This part closes the wrist end of an air-driven bellows column on a glove's thumb, feeds it with air and passes its thrust of up to 14 N to the cloth. The bellows ends in a soft PVC neck (its plasticiser is polymeric and does not creep into ABS), 10 mm across where its folds end, 3.2 mm long and narrowing by 5° a side, to be cemented with 0.5 mm left between folds and part and with its axis tilted 4° toward the thumb, in a plane turned 12° to the side; the cloth lies 10 mm from the column's axis, and a silicone tube of 5 mm outside and 2.5 mm bore arrives from the wrist. Air swings between -40 and 100 kPa, the part must be sewn on, and 20,000 are needed a year.

Solvent cement has to bond it to PVC, so I choose ABS, and injection moulding forms the socket, barb and sewing eyes in one shot.

The socket copies the neck's 5° taper with 0.15 mm of play for cement, takes 2.7 mm of it and stops it on a shoulder. Its axis carries the 4° tilt. Behind it, a 1 mm web separates the socket from the tube side, and a 1.4 mm air way passes through.

The barb's ridge is 3.7 mm across for the 2.5 mm tube. It stands in a hood with 1.3 mm walls, and only its tip looks out, by 0.2 mm. Windows 6 mm wide on both sides let slides form the barb's two halves.

The body is 17.2 mm wide and 8.6 mm long. A 2 mm keel reaches down to the cloth at 10 mm, with two 1.2 mm eyes, so it is sewn on like a shank button.

The model, in FreeCAD:

```python
"""Thumb root. z runs along the column's axis toward the thumb's tip, and y toward the cloth; the socket's face lies at z = 3.5."""

import math
import FreeCAD as App
import Part
from FreeCAD import Vector

FOLD_D = 17.5
FOLD_ROOT_D = 10
NECK_GAP = 0.5
NECK_L = 3.2
NECK_TAPER = 5
REST_BEND, SKEW = 8, 12  # degrees: twice the tilt of the socket's axis, and the turn of its plane to the side
COLLAR_L = 7
THUMB_ROOT_L = 8.6
CROWN, BELLY, FOOT = 9, 7.4, 10  # from the column's axis
COLLAR_HALF = [(4.8, -CROWN), (8.6, -4.4), (8.6, 4), (6, BELLY)]
RECESS_DEPTH = 0.4
COLLAR_WALL, COLLAR_WEB, STOP_BORE, LEAD_IN = 1.1, 1, 8.2, 0.3
SOCKET_Z, POCKET_R, POCKET_TO = (COLLAR_L + NECK_GAP) / 2, FOLD_ROOT_D / 2 + COLLAR_WALL + 0.1, 4.5
KEEL_T, EYE_D, EYE_Y, EYE_PITCH = 2, 1.2, 8.1, 2.8  # each block is sewn on like a shank button
ROOT_BARB_Y, ROOT_WEB, WINDOW_W = -2.4, -0.8, 6
DRAFT = 1  # degrees
GLUE_PLAY = 0.15  # of a cemented round seat
TUBE_BORE = 2.5
BARB_RIDGE, BARB_SHANK, BARB_TIP = 1.2, 0.8, 0.4  # across, over the tube's bore
BARB_L, BARB_PITCH, AIR_BORE = 4.5, 3.5, 1.4  # this barb has one ridge, so the pitch has no effect


def kink(skew=SKEW):
    """The slant of a block's socket."""
    x, z = Vector(1, 0, 0), Vector(0, 0, 1)
    return App.Rotation(z, -skew) * App.Rotation(x, -REST_BEND / 2) * App.Rotation(z, skew)


def both_sides(half):
    return half + [(-x, y) for x, y in half[::-1]]


def rectangle(x0, x1, y0, y1):
    return [(x0, y0), (x1, y0), (x1, y1), (x0, y1)]


def inset(points, amount):
    """Moves the sides of a convex, counter-clockwise polygon inward."""
    moved = []
    for i, (x, y) in enumerate(points):
        (xa, ya), (xb, yb) = points[i - 1], points[(i + 1) % len(points)]
        n1 = Vector(y - ya, xa - x, 0).normalize()
        n2 = Vector(yb - y, x - xb, 0).normalize()
        shift = (n1 + n2) * (amount / (1 + n1.dot(n2)))
        moved.append((x - shift.x, y - shift.y))
    return moved


def drafted(points, z, height, taper=DRAFT / 2):
    """A prism from a polygon at z, up or down by height, that narrows by the taper."""
    end = inset(points, abs(height) * math.tan(math.radians(taper)))
    wires = []
    for outline, level in ((points, z), (end, z + height)):
        corners = [Vector(x, y, level) for x, y in outline]
        wires.append(Part.makePolygon(corners + corners[:1]))
    return Part.makeLoft(wires, True, True)


def air_way(a, b, d=AIR_BORE):
    """A bore that is d across at a, and opens toward b with the draft of its core pin."""
    along = b - a
    return Part.makeCone(d / 2, d / 2 + along.Length * 0.01, along.Length, a, along)


def barb(root, along, bore=TUBE_BORE, ridges=1):
    r, shank, tip = ((bore + over) / 2 for over in (BARB_RIDGE, BARB_SHANK, BARB_TIP))
    ends = [BARB_L + k * BARB_PITCH for k in range(ridges)]
    profile = [(0, -1), (shank, -1), *[p for end in ends for p in ((shank, end - 2.6), (r, end - 2.2))], (tip, ends[-1]), (0, ends[-1])]
    corners = [Vector(x, 0, z) for x, z in profile]
    face = Part.Face(Part.makePolygon(corners + corners[:1]))
    solid = face.revolve(Vector(0, 0, 0), Vector(0, 0, 1), 360)
    return solid.transformed(App.Placement(root, App.Rotation(Vector(0, 0, 1), along)).toMatrix())


def neck(play=0, length=NECK_L):
    """A taper from the end of a section's folds, at z = 0."""
    r = (FOLD_ROOT_D + play) / 2
    return Part.makeCone(r, r - length * math.tan(math.radians(NECK_TAPER)), length)


def eyes(z=0, reach=KEEL_T):
    """Two holes across a keel, open to the needle from both sides."""
    return [Part.makeCylinder(EYE_D / 2, 2 * reach, Vector(-reach, EYE_Y, z + side * EYE_PITCH / 2), Vector(1, 0, 0)) for side in (-1, 1)]


def pocket(half, face, floor):
    """Cores a block round its socket, from a face down to its web"""
    depth = abs(floor - face)
    core = drafted(inset(both_sides(half), COLLAR_WALL), face, floor - face)
    band = drafted(rectangle(-FOLD_D, FOLD_D, RECESS_DEPTH + COLLAR_WALL - CROWN, POCKET_TO), face, floor - face)
    wall = Part.makeCone(POCKET_R, POCKET_R + depth * math.tan(math.radians(DRAFT / 2)), depth, Vector(0, 0, face), Vector(0, 0, floor - face))
    return core.common(band).cut(wall)


def socket(side, floor):
    """In a block's upper (1) or lower (-1) face: a lead-in, the slanted taper that a neck is solvent-cemented into, and a bore past the shoulder that stops it"""
    face, r = side * COLLAR_L / 2, FOLD_ROOT_D / 2 + LEAD_IN
    slant = kink() * App.Rotation(Vector(1, 0, 0), 180) if side > 0 else kink().inverted()
    mouth = App.Placement(Vector(0, 0, side * SOCKET_Z), slant)
    seat = neck(GLUE_PLAY).translated(Vector(0, 0, -NECK_GAP / 2)).transformed(mouth.toMatrix())
    lead_in = Part.makeCone(r, r - 2 * LEAD_IN, 2 * LEAD_IN, Vector(0, 0, face), Vector(0, 0, -side))
    stop = air_way(Vector(0, 0, floor), Vector(0, 0, face), STOP_BORE)
    return seat.multiFuse([lead_in, stop])


def barb_window(side, reach=FOOT):
    """Lets a slide in to form one half of a root block's barb."""
    outline = rectangle(ROOT_BARB_Y - WINDOW_W / 2, ROOT_BARB_Y + WINDOW_W / 2, ROOT_WEB - BARB_L, ROOT_WEB)
    # a third of a turn about (1, 1, 1) takes x to y, y to z and z to x
    return drafted(outline, 0, side * reach, -DRAFT).rotated(Vector(0, 0, 0), Vector(1, 1, 1), 120)


half = COLLAR_HALF
length = THUMB_ROOT_L

top, bottom = COLLAR_L / 2, COLLAR_L / 2 - length
part = drafted(both_sides(half), top, -length)
part = part.makeFillet(0.6, [e for e in part.Edges if abs(e.CenterOfMass.z - bottom) < 1e-4])
keel = drafted(rectangle(-KEEL_T / 2, KEEL_T / 2, BELLY - 0.5, FOOT), top, -(length - 0.8))
part = part.fuse(keel).removeSplitter()
part = part.cut(drafted(inset(both_sides(half), COLLAR_WALL + 0.2), bottom, ROOT_WEB - bottom))
part = part.cut([barb_window(side) for side in (-1, 1)])
part = part.fuse(barb(Vector(0, ROOT_BARB_Y, ROOT_WEB), Vector(0, 0, -1))).removeSplitter()
part = part.cut([pocket(half, top, ROOT_WEB + COLLAR_WALL), socket(1, ROOT_WEB + COLLAR_WEB)])
part = part.cut([air_way(Vector(0, ROOT_BARB_Y, ROOT_WEB - BARB_L), Vector(0, ROOT_BARB_Y, top)), *eyes()])

result = part.removeSplitter()
Part.show(result)
```
